Between a sterile sheath handle and the robot drive that turns it lies a disposable tray. It covers the drive's deck, holds the drape, and carries two ring gears and their pinions. Distances run forward from the deck's rear end; heights are from the handle's axis.

- Deck: flat, 76 x 365 mm, 28 mm below the axis. M4 threads at 40 and 274 mm, 31.5 mm either side.
- Ring gears at 19 and 253 mm: 50 teeth, module 1, 30 mm journals, shoulders 10 mm wide. They drop in from above under snap-on caps.
- Pinions: 34 teeth, 8 mm wide, 42 mm below the axis, on 5 mm shafts with a 6 x 10 x 2 mm lip seal and a 12 mm head facing forward.
- Wells in the deck: 41.2 mm wide, from 12.4 mm ahead of each ring to 13.9 mm behind, 63 mm deep below the axis.
- The shaft heads engage by a 4 mm slide forward.
- Nose guide: a clip for the hub of the sheath's telescopic guide, glued to the tray over a peg. Its socket is 6.4 x 10.4 mm, the longer side across the tray, and 4.3 mm deep, centred at 354 mm.
- The front ring floats; the rear one takes 120 N of thrust.
- Saline must not pass. Gas-sterilised; 40 a year with new robots, plus one for each procedure.

Liquid will run down into the gears, so I don't try to keep it out of the tray. I keep it in. Each pinion lies in a tub with 1.5 mm of wall round its gear space, whose only opening toward the robot is the shaft's, closed by the lip seal. The tubs are 40.2 mm wide, and short enough to slide 4 mm inside their wells.

The four screw holes would be another way through the floor. Each is 5 mm wide round an M4 screw, and its boss stands no higher than the rim, so splashed saline would seep under a dry screw head to the deck. So each hole has a flat counterbore, 7 mm wide and 0.8 mm deep, for a silicone O-ring of 5 mm bore and 1 mm section. The screw's 8 mm head squeezes the ring by a fifth and still bears hard on the boss. It has to: the holes are loose round their screws, so only friction holds the tray against the 120 N of thrust, and at a coefficient of 0.2 that takes 150 N from each screw. A soft flat washer would squeeze out under that. A ring in a countersink would follow its screw, which can stand 0.5 mm off centre, and miss the cone on one side. In the counterbore it stays put, and the head still covers it.

Tubs, cradles and tray in one piece leave no joints to leak, but they would need an awkward mould. Sintered PA12 builds them directly. It is porous, so it is painted inside and out before it is sterilised.

The cradles are open upward, with chamfered mouths, so a handle can be lifted straight out. The rear one gives its ring 0.2 mm of play on each side, between walls 4.4 mm thick, and so takes the thrust. The front one gives 0.5 mm, so the two don't fight over the handle's length. The floor is 2 mm thick, with a rim 2 mm high for the drape's tape.

CAD program (build123d, mm):

```python
"""Sheath cassette. x = 0 is the deck's rear end and x runs rearward, so places forward of it are negative; z = 0 is the handle's axis.
Each cradle is drawn with its seal on the +x side, then turned half round, so that the seal faces forward."""

from math import acos, sin, tan
from build123d import *

PRINT_HOLE = {3: 3.8, 4: 5}
RINGS = (((-253, -1), (-19, -1)), ((-305, 1), (-191, 1)))  # knob ring and roll ring of each drive: place, and the side of its motor, toward which the cassette slides home
DECK_Z = -28
MODULE = 1
RING_TEETH = 50
PINION_TEETH = 34
GEAR_W = 8
RING_MOTOR_Z = -MODULE * (RING_TEETH + PINION_TEETH) / 2
RING_JOURNAL = 15
RING_SHOULDER = (19, 5)
CRADLE_HALF, CRADLE_Y, CRADLE_TOP, CRADLE_PLAY, RUNNING = 9.6, 29.5, 6, (0.5, 0.2), 0.25  # the knob's ring floats, and the roll ring takes the thrust
CHAMBER_R, TUB_R, TUB_WALL = MODULE * (RING_TEETH / 2 + 2), MODULE * (PINION_TEETH / 2 + 1.6), 1.5
CATCH_HALF = 7
CATCH_Z = -11
CATCH_BARB = 0.7
CASSETTE_T, CASSETTE_RIM, CASSETTE_SCREW = 2, 2, (-21, 31.5)  # its screws stand so far ahead of each ring, and aside
CASSETTE_TOP = DECK_Z + CASSETTE_T
SCREW_SEAL = (7, 0.8)  # counterbore for the O-ring, 5 x 1, under each screw's head: width and depth
CASSETTE_SLIDE, TUB_HALF, TUB_FACE = 4, GEAR_W / 2 + 0.4, 11.2
SEAL, SEAL_X = (6, 10, 2), 5.3  # the lip seal in each tub: bore, outside, width, and its shoulder
PINION_SHAFT = 5
PINION_SHAFT_END = -7.4
COUPLING_D = 12
BAND_ROWS = [(-108, 54, -362, 0, 44), (-97, 59, -374, 0, 48), (-79, 60, -378, 0, 49), (-61, 59, -376, 0, 48), (-50, 56, -371, 0, 46)]  # z, half width, nose, rear, corner
DECK_ROWS = [BAND_ROWS[-1], (-31, 42, -368, 0, 34), (DECK_Z, 38, -365, 0, 30)]
GUIDE_X = (-376, -348)
GUIDE_POST = -360
GUIDE_PEG = (6, 10, 4)


def point(axis, at, u, v):
    """Sketch coordinates are (y, z) across X, (x, z) across Y and (x, y) across Z."""
    return Vector(*{"X": (at, u, v), "Y": (u, at, v), "Z": (u, v, at)}[axis])


def sketch(axis, at, corners):
    """A face through corners; a third number rounds that corner."""
    spots, legs = [point(axis, at, *c[:2]) for c in corners], []
    for k, corner in enumerate(corners):
        here, r = spots[k], corner[2] if len(corner) > 2 else 0
        if not r:
            legs.append((here, None, here))
            continue
        back, on = (spots[k - 1] - here).normalized(), (spots[(k + 1) % len(spots)] - here).normalized()
        half = acos(back.dot(on)) / 2
        legs.append((here + back * (r / tan(half)), here + (back + on).normalized() * (r / sin(half) - r), here + on * (r / tan(half))))
    edges = []
    for (start, middle, end), following in zip(legs, legs[1:] + legs[:1]):
        if middle is not None:
            edges.append(Edge.make_three_point_arc(start, middle, end))
        if (following[0] - end).length > 1e-5:
            edges.append(Edge.make_line(end, following[0]))
    return Face(Wire(edges))


def box(u0, u1, v0, v1, r=0):
    return [(u0, v0, r), (u1, v0, r), (u1, v1, r), (u0, v1, r)]


def mirrored(half):
    """An outline from its half on the positive side of u = 0."""
    return [*half, *[(-c[0], *c[1:]) for c in reversed(half)]]


def pad(axis, start, end, corners, mode=Mode.ADD):
    extrude(sketch(axis, start, corners), end - start, dir=point(axis, 1, 0, 0), mode=mode)


def pocket(axis, start, end, corners):
    pad(axis, start, end, corners, Mode.SUBTRACT)


def boss(axis, start, end, d, centres=((0, 0),), mode=Mode.ADD):
    way = point(axis, 1, 0, 0)
    extrude([Face(Wire.make_circle(d / 2, Plane(point(axis, start, *c), z_dir=way))) for c in centres], end - start, dir=way, mode=mode)


def recess(axis, start, end, d, centres=((0, 0),)):
    boss(axis, start, end, d, centres, Mode.SUBTRACT)


def cradle(play):
    """The seat of a ring gear, open upward, over the tub of its pinion. The tub's only opening to the robot, on the +x side, takes the shaft's lip seal."""
    half, inner, seat, tub, rib = CRADLE_HALF, RING_SHOULDER[1] + play, RING_JOURNAL + RUNNING, TUB_R + TUB_WALL, CRADLE_Y + 3
    floor, lead, catch = RING_MOTOR_Z - tub, CRADLE_TOP - 3, CATCH_HALF + RUNNING
    with BuildPart() as part:
        pad("Z", floor, DECK_Z, box(-half, TUB_FACE, -tub, tub, 4))
        pad("X", -half - 1, TUB_FACE + 1, mirrored([(tub + 0.1, DECK_Z), (tub + 0.1, floor + 10), (tub - 6, floor)]), Mode.INTERSECT)
        pad("Y", -tub - 1, tub + 1, [(TUB_FACE + 0.1, DECK_Z), (TUB_FACE + 0.1, floor + 4), (TUB_FACE - 2, floor), (2 - half, floor), (-half - 0.1, floor + 4), (-half - 0.1, DECK_Z)], Mode.INTERSECT)
        pad("Z", DECK_Z, CRADLE_TOP, box(-half, half, -rib, rib))
        pocket("X", -inner, inner, mirrored([(CHAMBER_R, CRADLE_TOP), (CHAMBER_R, -CHAMBER_R, CHAMBER_R)]))
        pocket("X", -TUB_HALF, TUB_HALF, mirrored([(TUB_R, 0), (TUB_R, RING_MOTOR_Z - TUB_R, TUB_R)]))
        pocket("X", -half, half, mirrored([(seat + 2, CRADLE_TOP), (seat, lead), (seat, -seat, seat)]))
        pocket("Y", -CHAMBER_R, CHAMBER_R, mirrored([(inner + 1.5, CRADLE_TOP), (inner, lead)]))
        for start, end, d in ((PINION_SHAFT_END - 0.6, 0, PINION_SHAFT + 0.4), (0, SEAL_X, SEAL[0] + 1.6), (SEAL_X, TUB_FACE, SEAL[1]), (SEAL_X + SEAL[2], TUB_FACE, COUPLING_D + 0.4)):
            recess("X", start, end, d, [(0, RING_MOTOR_Z)])
        for side in (-1, 1):  # the way and the ledge for each of the cap's catches
            ledge = CRADLE_Y - CATCH_BARB - 0.5
            pocket("X", -catch, catch, [(side * y, z) for y, z in ((rib, CRADLE_TOP), (CRADLE_Y, CRADLE_TOP), (CRADLE_Y, CATCH_Z), (ledge, CATCH_Z), (ledge, CASSETTE_TOP), (rib, CASSETTE_TOP))])
    return part.part


def cassette_screws(rings):
    return [(x + CASSETTE_SCREW[0], side * CASSETTE_SCREW[1]) for x, _ in rings for side in (-1, 1)]


def peg_plan(x, play):
    return box(x - GUIDE_PEG[0] / 2 - play, x + GUIDE_PEG[0] / 2 + play, -GUIDE_PEG[1] / 2 - play, GUIDE_PEG[1] / 2 + play)


rings = RINGS[0]

_, half, nose, rear, r = DECK_ROWS[-1]
rear -= CASSETTE_SLIDE
plan = lambda inset: [(rear - inset, inset - half, 2), (rear - inset, half - inset, 2), (nose + inset, half - inset, r - inset), (nose + inset, inset - half, r - inset)]
top, cradles = CASSETTE_TOP + CASSETTE_RIM, [Pos(x, 0, 0) * Rot(0, 0, 90 - 90 * side) * cradle(play) for (x, side), play in zip(rings, CRADLE_PLAY)]
with BuildPart() as part:
    pad("Z", DECK_Z, top, plan(1))
    pocket("Z", CASSETTE_TOP, top, plan(2.5))
    for x, _ in rings:
        pocket("Z", DECK_Z, CASSETTE_TOP, box(x - CRADLE_HALF, x + CRADLE_HALF, -CHAMBER_R, CHAMBER_R))
    add(cradles)
    boss("Z", CASSETTE_TOP, top, 10, cassette_screws(rings))
    recess("Z", DECK_Z, top, PRINT_HOLE[4], cassette_screws(rings))
    recess("Z", top - SCREW_SEAL[1], top, SCREW_SEAL[0], cassette_screws(rings))
    pad("Z", CASSETTE_TOP, CASSETTE_TOP + GUIDE_PEG[2], peg_plan((GUIDE_POST + GUIDE_X[1]) / 2, 0))

result = part.part
```
